Insulation between one side of a coil and the stator's iron, in a motor on a 200 V class drive. Two serve each of twelve teeth, so 1.44 million are needed a year.

Radii are from the motor's axis.
- The tooth's flank runs 2 mm from the tooth's centre line, from radius 15.1 to 23.6 mm. The slot's middle plane lies 15° from that centre line.
- A 0.19 mm film stands in the middle plane and parts this coil from the next.
- The iron is 47.6 mm long. At each end a moulded insulator, 2.3 mm thick, carries on from it, and above that has a lip that reaches over the liner's edge.
- The coil is wound in place, and its open side is covered afterwards. The core is hinged, and lies unrolled for winding, with the teeth 13.8 mm apart.
- At least 2 mm of surface path from wire to iron at the ends.
- The winding runs at about 120 °C.

The liner has to take little room from the copper and still fold round a coil. Polyester film 0.19 mm thick does both; it is cut on a steel-rule die and creased hot.

Four creases make five panels: a flap, the back of the tooth's shoe, the flank, the yoke and a second flap. The flaps stand open while the coil is wound, then close over it. They are 3 mm long and leave a gap of about 2.8 mm between them, which the film in the middle of the slot covers.

The length is 52.0 mm, 2.2 mm past the iron at each end. With the film's thickness that gives a path of 2.4 mm, and the edge ends 0.1 mm inside the 2.3 mm insulator that backs it. A steel-rule die cuts only to about ±0.2 mm: at 52.2 mm the liner still goes in between the insulators' lips, and at 51.8 mm, pushed hard against one lip, it keeps a path of 2.1 mm at the other end. A nominal 52.1 mm would leave only 0.05 mm at each end, and a liner cut at its long limit of 52.3 mm would hold an insulator 0.1 mm off the iron.

Both ends are alike, so the same piece, turned end for end, fits the tooth's other flank. Polyester is good to about 130 °C, so the margin is small.

The model, in build123d:

```python
"""Slot liner. One for each flank of a tooth; its flaps stand open for winding and close over the coil."""

from math import cos, radians, sin, tan
from build123d import *

SHEET, SHEETS = 0.35, 136
STACK = SHEET * SHEETS
SLOTS = 12
SLOT_HALF_ANGLE = 180 / SLOTS
TOOTH_W, TOOTH_NECK, TOOTH_ROOT = 4, 15.1, 23.6
LINER_T, LINER_R, LINER_PAST, LINER_FLAP, LINER_PLAY = 0.19, 0.2, 2.2, 3, 0.02


def polar(r, angle):
    return r * cos(radians(angle)), r * sin(radians(angle))


def turned(point, angle):
    c, s = polar(1, angle)
    return point[0] * c - point[1] * s, point[0] * s + point[1] * c


def beside_slot(u, gap):
    """The point at u along a tooth that lies on +x, so far from the middle plane of the slot beside it."""
    return u, u * tan(radians(SLOT_HALF_ANGLE)) - gap / cos(radians(SLOT_HALF_ANGLE))


def liner_line(depth):
    """The liner's corners, so far in from its outside: flap, back of the shoe, flank of the tooth, yoke, flap."""
    gap = LINER_T / 2 + LINER_PLAY
    neck, root, flank = TOOTH_NECK + depth, TOOTH_ROOT - depth, TOOTH_W / 2 + depth
    tips = [Vector(beside_slot(u, gap)) + Vector(turned((way * LINER_FLAP, -depth), SLOT_HALF_ANGLE)) for u, way in ((TOOTH_NECK, 1), (TOOTH_ROOT, -1))]
    return [Vector(p) for p in (tips[0], beside_slot(neck, gap + depth), (neck, flank), (root, flank), beside_slot(root, gap + depth), tips[1])]


outer, inner = liner_line(0), liner_line(LINER_T)
with BuildPart() as liner:
    with BuildSketch():
        with BuildLine():
            FilletPolyline(*outer, radius=LINER_R + LINER_T)
            FilletPolyline(*inner, radius=LINER_R)
            Line(outer[0], inner[0])
            Line(outer[-1], inner[-1])
        make_face()
    extrude(amount=STACK / 2 + LINER_PAST, both=True)

result = liner.part
```
